A gearbox that turns a toy robot's head is closed from below by this half, 100,000 a year. From the head's axis (x to the robot's left, y to its back) and the split plane, two fixed 2 mm pins hang from the upper half at (−13.6, −16.1) and (−14.7, −6.9) and end 7 mm down, their gears' undersides being 1.1 mm below and 1.5 above the split; a motor 25 mm long, 20 wide and 15 thick lies in the split at y −25.2 from x −6 to 19, with round ends of 6.15 and 10 mm and a 5.9 mm worm on its shaft that ends at x −16.5, and the 13 mm hub of the last gear ends 0.3 mm below the split on the axis. The upper half's two screw bosses, 4.6 mm wide at (15.7, −9.9) and (−20.2, −27.4), reach 1 mm below the split. Plugs of 9 × 3.4 mm on the axis and 5.8 × 4.5 mm beside the motor's tail must pass, ledges in the body lie 9.15 mm below the split, and the last gear's teeth push with up to 6.5 N.

All pins and gears already hang in the upper half, so this one has to slip over them in one move. Its pin seats are 2.12 mm wide and reach 1 mm beyond the pins' ends, so a long pin can't hold the halves apart.

It is moulded in ABS with a 1.4 mm floor and 1.3 mm side walls and is 9.0 mm deep, 0.15 mm clear of the ledges. All its openings lie along the draw, and no slide is needed.

Bosses of 4 mm rise to 0.15 mm under each gear and keep it at its height. On the head's axis, a tube of 12.6 mm carries the last gear's hub and lets the larger plug through its 10 mm bore. A second hole of 6.2 × 4.9 mm passes the motor's plug.

Half-round seats hold both ends of the motor, with a rib at its face. Two screws enter from below. The front lower edge is bevelled.

The tube of the screw at (−20.2, −27.4) has a flat 0.5 mm deep on the side facing the worm, from the split to 3 mm down. A fully round tube would stand only 0.02 mm from the worm's end, and the motor can slide 0.13 mm toward it, so the worm would rub. The flat has draft and leaves at least 0.46 mm, or 0.33 mm when the motor has slid, which also takes up the end play of its shaft. At least 0.7 mm of the tube's wall remains, beside the screw's head.

The part in build123d (millimetres):

```python
"""Head gear cover, as it stands in the robot: the head's axis is z, and the split plane lies at z = 284."""

import math
from functools import cache
from typing import NamedTuple
from build123d import *

CASE_WALL = 1.4  # gear cases
DRAFT, BORE_DRAFT = 0.7, 0.55
LAND = 2.9  # the straight part of a seat, which grips and has no draft
PRESS, PIN_PRESS = 0.04, 0.03  # interference of what is also trapped, keyed or knurled; the same on 2 mm steel pins
PILOT_D, CLEAR_D, COUNTERBORE_D = 1.8, 2.5, 5.0
BOSS_D, TUBE_D = 4.6, 7.4
SPIGOT = 1.0  # a boss enters the tube of the other half and locates it
SCREW_SEAT = SPIGOT + 1.6  # from the joint face to the underside of a screw's head
PLUG_WAY = (6.2, 4.9)  # passes a 2-way JST PH housing, 5.8 x 4.5
MODULE = 0.5
SHIFT = 0.3
PINION_TEETH = 10
WHEEL_TEETH = 27
HEAD_TEETH = 55
STAGE = MODULE * (PINION_TEETH + WHEEL_TEETH) / 2
WHEEL_FACE, GEAR_LENGTH, GEAR_STEP = 2.2, 5.1, 2.6
PIN_D = 2.0
PIN_LENGTH = 16.0
PIN_PLAY = 1.0  # beyond a gear pin's end; ISO 2338 lets it be 0.5 longer
WORM_PITCH_D = 5.0
MOTOR_FLATS = 15.0
MOTOR_LENGTH = 25.0
MOTOR_NOSE_D = 6.15
MOTOR_TAIL_D = 10.0
CASE_ROOM = MOTOR_FLATS / 2 + 0.1
CASE_DEPTH = CASE_ROOM + CASE_WALL
SPIGOT_R = 5.0
HEAD_DRIVE_Z = 284.0
HEAD_PINS = [(second := (-14.7, -math.sqrt((MODULE * (HEAD_TEETH + PINION_TEETH) / 2) ** 2 - 14.7**2))),
             (second[0] + 1.1, second[1] - math.sqrt(STAGE**2 - 1.1**2))][::-1]
WORM_Y, HEAD_MOTOR_X = HEAD_PINS[0][1] - MODULE * (WHEEL_TEETH / 2 - SHIFT) - WORM_PITCH_D / 2, -6.0
HEAD_CASE = [(-24, WORM_Y - 6, 3), (-9, WORM_Y - 11.6, 4), (HEAD_MOTOR_X + MOTOR_LENGTH + 1.5, WORM_Y - 11.6, 2),
             (HEAD_MOTOR_X + MOTOR_LENGTH + 1.5, 8, 5), (10, 16.2, 8), (-11, 16.2, 10), (-24, -1, 6)]
HEAD_CASE_SCREWS = [(15.7, -9.9), (-20.2, WORM_Y - 2.2)]
SWITCH_Y = 15.5
CUT = Mode.SUBTRACT
SIDES = (1, -1)


def spot(axis, a, b, h):
    return Vector(*{"x": (h, a, b), "y": (a, h, b), "z": (a, b, h)}[axis])


def rect(a0, a1, b0, b1, r=0):
    return [(a0, b0, r), (a1, b0, r), (a1, b1, r), (a0, b1, r)]


def polar(radius, degrees, centre=(0, 0)):
    return centre[0] + radius * math.cos(math.radians(degrees)), centre[1] + radius * math.sin(math.radians(degrees))


def inset(points, by):
    """The outline drawn in all round, with its corner radii."""
    flat = [Vector(*p[:2]) for p in points]
    hand = math.copysign(1, sum(p.cross(q).Z for p, q in zip(flat, flat[1:] + flat[:1])))
    out = []
    for k, p in enumerate(flat):
        u, v = (p - flat[k - 1]).normalized(), (flat[(k + 1) % len(flat)] - p).normalized()
        q = p + Vector(-u.Y - v.Y, u.X + v.X) * (hand * by / (1 + u.dot(v)))
        r = points[k][2] if len(points[k]) > 2 else 0
        out.append((q.X, q.Y, max(r - by * math.copysign(1, hand * u.cross(v).Z), 0.2) if r else 0))
    return out


def sketch(corners, radii):
    """A flat face through corners, each rounded by its radius as far as its two sides allow."""
    ends, edges = [], []
    for k, (p, r) in enumerate(zip(corners, radii)):
        a, b = corners[k - 1] - p, corners[(k + 1) % len(corners)] - p
        if not r:
            ends.append((p, p))
            continue
        half = math.radians(a.get_angle(b)) / 2
        run = min(r / math.tan(half), a.length * (0.48 if radii[k - 1] else 0.9), b.length * (0.48 if radii[(k + 1) % len(radii)] else 0.9))
        crest = p + (a.normalized() + b.normalized()).normalized() * (run * (1 - math.sin(half)) / math.cos(half))
        ends.append((p + a.normalized() * run, crest, p + b.normalized() * run))
    for here, following in zip(ends, ends[1:] + ends[:1]):
        if len(here) == 3:
            edges.append(Edge.make_three_point_arc(*here))
        edges.append(Edge.make_line(here[-1], following[0]))
    return Face(Wire(edges))


def outline(axis, points, h):
    return sketch([spot(axis, *p[:2], h) for p in points], [p[2] if len(p) > 2 else 0 for p in points])


def feature(solid, mode, place, within):
    solid = solid.moved(place) if place else solid
    solids = solid.intersect(within).solids() if within else solid.solids()
    if mode != Mode.PRIVATE:
        add(solids, mode=mode)
    return solids[0]


def pad(axis, points, h0, h1, draft=0.0, mode=Mode.ADD, place=None, within=None):
    """An outline extruded from h0 to h1; it narrows by the draft on its way."""
    first = outline(axis, points, h0)
    if draft:
        last = outline(axis, inset(points, abs(h1 - h0) * math.tan(math.radians(draft))), h1)
        return feature(Solid.make_loft([first.outer_wire(), last.outer_wire()], ruled=True), mode, place, within)
    return feature(Solid.extrude(first, spot(axis, 0, 0, h1 - h0)), mode, place, within)


def turn(axis, at, profile, mode=Mode.ADD, place=None, within=None, side=1):
    """A profile of (radius, h) revolved about the axis through at."""
    radial = spot(axis, *polar(1, 37), 0)
    face = sketch([spot(axis, *at, side * p[1]) + radial * p[0] for p in profile], [p[2] if len(p) > 2 else 0 for p in profile])
    return feature(Solid.revolve(face, 360, Axis(spot(axis, *at, 0), spot(axis, 0, 0, 1))), mode, place, within)


def post(axis, at, d, h0, h1, draft=0.0, **how):
    """A round post or hole, d across at h0; it widens by the draft toward h1."""
    return turn(axis, at, [(0, h0), (d / 2, h0), (d / 2 + abs(h1 - h0) * math.tan(math.radians(draft)), h1), (0, h1)], **how)


def half_space(axis, side, level=0.0):
    return pad(axis, rect(-500, 500, -500, 500), level, level + side * 500, mode=Mode.PRIVATE)


class Shell(NamedTuple):
    axis: str  # the outside leaves its mould along this axis, toward side
    side: int
    skin: Part
    room: Part
    fittings: Part = None
    openings: Part = None
    side_cores: Part = None
    parting: float = 0.0
    lining: Part = None  # for a thin cover: its fittings stand free, up to this surface inside its wall


def pilot(axis, at, mouth, end):
    """The hole for a tapping screw."""
    post(axis, at, PILOT_D + 0.1, mouth, end, -BORE_DRAFT, mode=CUT)


def screw_posts(axis, side, places, heads, reach=50, level=0.0):
    """Screw bosses, or on the side of the heads the tubes that take them."""
    for at in places:
        if side == heads:
            post(axis, at, TUBE_D, level, level + side * reach, DRAFT)
            post(axis, at, BOSS_D + 0.2, level, level + side * SPIGOT, mode=CUT)
        else:
            post(axis, at, BOSS_D, level - side * SPIGOT, level + side * reach, BORE_DRAFT)
            pilot(axis, at, level - side * SPIGOT, level + side * 15)


def screw_holes(axis, side, places, reach=50, level=0.0):
    for at in places:
        post(axis, at, CLEAR_D, level + side * SPIGOT, level + side * (SCREW_SEAT + 1))
        post(axis, at, COUNTERBORE_D, level + side * SCREW_SEAT, level + side * reach, DRAFT)


def plug_way(axis, at, h0, h1):
    """A hole through which a motor's lead is drawn with its plug on."""
    (a, b), (w, h) = at, PLUG_WAY
    pad(axis, rect(a - w / 2, a + w / 2, b - h / 2, b + h / 2, 0.5), h0, h1, -DRAFT)


def rib(axis, points, h0, h1):
    """A rib from its free edge at h0 down to the wall."""
    pad(axis, points, h0, h1, -BORE_DRAFT)


def motor_seats(place):
    """Round seats for the nose and the tail of a 130-size motor whose shaft points along z."""
    post("z", (0, 0), MOTOR_NOSE_D + 0.05, -1, 2.5, mode=CUT, place=place)
    post("z", (0, 0), MOTOR_TAIL_D + 0.1, 1 - MOTOR_LENGTH, -MOTOR_LENGTH - 3, mode=CUT, place=place)


def pin_seat(axis, at, side, level=0.0, **how):
    """A gear pin is pressed home in the case, and slips into the cover with room beyond its end."""
    r, end = (PIN_D + (-PIN_PRESS if side > 0 else 0.12)) / 2, PIN_LENGTH / 2 + PIN_PLAY * (side > 0)
    turn(axis, at, [(0, end), (r, end), (r, end - LAND), (r + 0.12, -4), (0, -4)], side=side, place=Pos(spot(axis, 0, 0, level)), **how)


def pin_pads(axis, pins, level=0.0):
    """On the outside of a case, over the ends of its pins."""
    for at in pins:
        post(axis, at, PIN_D + 2.4, level + CASE_DEPTH + PIN_PLAY, level + CASE_DEPTH - 0.5, 15)


def pin_bosses(axis, side, pins, spans, level=0.0):
    """Bosses that stand 0.15 off the ends of each gear and take its pin."""
    for at, span in zip(pins, spans):
        post(axis, at, 4.0, level + span[side > 0] + side * 0.15, level + side * CASE_DEPTH, DRAFT)


HEAD_MOTOR = Pos(HEAD_MOTOR_X, WORM_Y, HEAD_DRIVE_Z) * Rot(0, -90, 0)
HEAD_GEAR_Z = [HEAD_DRIVE_Z - WHEEL_FACE / 2 + GEAR_STEP * k for k in range(3)]


@cache
def head_case_shell(side):
    level, front = HEAD_DRIVE_Z, HEAD_CASE[1][1]

    def bevel(size):
        pad("x", [(front - 1, level + side * (CASE_DEPTH - size - 1)), (front + size + 1, level + side * (CASE_DEPTH + 1)),
                  (front - 1, level + side * (CASE_DEPTH + 1))], -30, 30, mode=CUT)

    with BuildPart() as skin:
        pad("z", HEAD_CASE, level, level + side * CASE_DEPTH, DRAFT)
        bevel(2.8)
        pin_pads("z", HEAD_PINS * (side > 0), level)
    with BuildPart() as room:
        pad("z", inset(HEAD_CASE, CASE_WALL - 0.1), level - side, level + side * CASE_ROOM, DRAFT)
        bevel(4.8)
        post("z", (0, 0), MOTOR_TAIL_D + 0.1, 1 - MOTOR_LENGTH, -MOTOR_LENGTH - 3, place=HEAD_MOTOR)
        for at in HEAD_PINS:
            pin_seat("z", at, side, level)
    with BuildPart() as fittings:
        rib("z", rect(HEAD_MOTOR_X - 1.4, HEAD_MOTOR_X - 0.2, WORM_Y - 12, WORM_Y + 4.6), level, level + side * CASE_DEPTH)
        motor_seats(HEAD_MOTOR)
        if side > 0:
            x, y = HEAD_CASE_SCREWS[1]
            post("z", (x - 2, y), 4, level + 0.1, level + CASE_DEPTH + 1, DRAFT)  # ties the boss to the wall
        screw_posts("z", side, HEAD_CASE_SCREWS, heads=-1, reach=CASE_DEPTH, level=level)
        pin_bosses("z", side, HEAD_PINS, [(z - level, z - level + GEAR_LENGTH) for z in HEAD_GEAR_Z], level)
        for at in HEAD_PINS:
            pin_seat("z", at, side, level, mode=CUT)
        if side < 0:
            post("z", (0, 0), 12.6, level - 0.5, level - CASE_DEPTH, DRAFT)
            x, y = HEAD_CASE_SCREWS[1]
            pad("z", rect(x + TUBE_D / 2 - 0.5, x + 5, y - 4, y + 4), level + 0.1, level - 3, DRAFT, mode=CUT)  # flat that clears the worm's end
    with BuildPart() as openings:
        if side > 0:
            post("z", (0, 0), 2 * SPIGOT_R + 3.3, level + CASE_ROOM - 0.1, level + CASE_DEPTH + 1)
            for hand in SIDES:
                post("z", (hand * 4, SWITCH_Y - 2), 1.6 - PRESS if hand > 0 else 1.9, level + CASE_ROOM - 0.1, level + CASE_DEPTH + 1)
        else:
            post("z", (0, 0), 2 * SPIGOT_R, level, level - CASE_DEPTH - 1, DRAFT)  # passes the eye cable's plug
            screw_holes("z", side, HEAD_CASE_SCREWS, CASE_DEPTH + 1, level)
            plug_way("z", (HEAD_MOTOR_X + MOTOR_LENGTH - 3.5, WORM_Y + 7), level - CASE_ROOM + 0.1, level - CASE_DEPTH - 1)
    return Shell("z", side, skin.part, room.part, fittings.part, openings.part, None, level)


shell = head_case_shell(-1)

with BuildPart() as hollow:
    add(shell.room)
    if shell.fittings and not shell.lining:
        add(shell.fittings, mode=CUT)
with BuildPart() as part:
    add(shell.skin)
    add(hollow.part, mode=CUT)
    if shell.lining:
        add(shell.fittings.intersect(shell.lining).solids())
    elif shell.fittings and (spigots := shell.fittings.intersect(half_space(shell.axis, -shell.side, shell.parting))):
        add(spigots.solids())
    for cutter in filter(None, (shell.openings, shell.side_cores)):
        add(cutter, mode=CUT)

result = part.part
```
